Holds a battery pack down on the floor of a small robot that may be carried on its side or upside down.
- Pack: 115 mm long, 46 wide, 44 high, 0.69 kg. Each end is two upright round cells, 23 mm across, side by side. Stops on the floor already hold it sideways, but let it slide about 4 mm lengthwise.
- The floor has M3 threads on the pack's long centre line, 68.5 mm either side of its middle.
- Motors begin 76 mm from the middle at both ends. A deck lies 52 mm above the floor.
- Two 4 mm foam pads go between this part and the pack's top and should be squeezed by about 1.3 mm.
- The pack is changed with a hex key from above.
- Only 30 are made a year.

One hat-shaped strip does both jobs: its top holds the pack down and its uprights hold it lengthwise. The uprights are 115 mm apart inside. Only the crests of the end cells reach that far, and they lie 11.5 mm either side of the centre line, beyond the edges of the 16 mm strip. At those edges the cells are 11.5 - √(11.5² - 3.5²) = 0.55 mm short of each upright, so the strap goes on although the bends vary a little, and the pack can slide only 0.55 mm either way.

The top's underside is 46.7 mm above the floor. That leaves 2.7 mm for each 4 mm pad, hence the 1.3 mm squeeze, and the strap's top still clears the deck by 3.3 mm.

Upside down, the pack weighs 6.8 N. Over the 117 mm top that bends a 16 by 2 mm section to about 19 MPa, so plain aluminium strip is enough. It must be a grade that bends well, such as 5052-H32: the inside radius is only 2 mm, one thickness, and common 6061-T6 bar may crack at that. That grade is mostly sold as sheet, so the strip is sheared from it, 16 mm wide, and deburred, since its edges can touch the cells. It is bent four times on a bar bender, then drilled in a jig, so the holes land on the threads whatever the bends did. The feet end 73.5 mm from the middle, clear of the motors.

The model, in CadQuery:

```python
"""Battery strap."""

import cadquery as cq

SIDES = (-1, 1)
CLEAR = {2: 2.4, 2.5: 2.9, 3: 3.4, 4: 4.5}  # clearance holes by thread
SHEET = 2  # thickness of the strip
CELL_D = 23
PACK_H = 44
PACK_ROWS = 5
STRAP_W = 16
STRAP_FOOT = 15
STRAP_SCREW_Y = 68.5
CUSHION_T = 4
CUSHION_SQUEEZE = 1.3
STRAP_Y, STRAP_TOP = PACK_ROWS * CELL_D / 2 + SHEET / 2, PACK_H + CUSHION_T - CUSHION_SQUEEZE + SHEET / 2  # its middle line


y, top, m = STRAP_Y, STRAP_TOP, SHEET / 2
half = [
    (y - m, top - m),
    (y - m, 0),
    (y + STRAP_FOOT, 0),
    (y + STRAP_FOOT, SHEET),
    (y + m, SHEET),
    (y + m, top + m),
]
strap = (
    cq.Workplane("YZ")
    .polyline(half + [(-py, pz) for py, pz in reversed(half)])
    .close()
    .extrude(STRAP_W / 2, both=True)
)

# bends: inner radius SHEET, outer radius 2 * SHEET
bends = [
    (y + m, SHEET, SHEET),
    (y - m, 0, 2 * SHEET),
    (y - m, top - m, SHEET),
    (y + m, top + m, 2 * SHEET),
]
for e in SIDES:
    for py, pz, r in bends:
        strap = strap.edges(cq.selectors.NearestToPointSelector((0, e * py, pz))).fillet(r)

screws = (
    cq.Workplane("XY")
    .pushPoints([(0, e * STRAP_SCREW_Y) for e in SIDES])
    .circle(CLEAR[3] / 2)
    .extrude(SHEET)
)

result = strap.cut(screws)
```
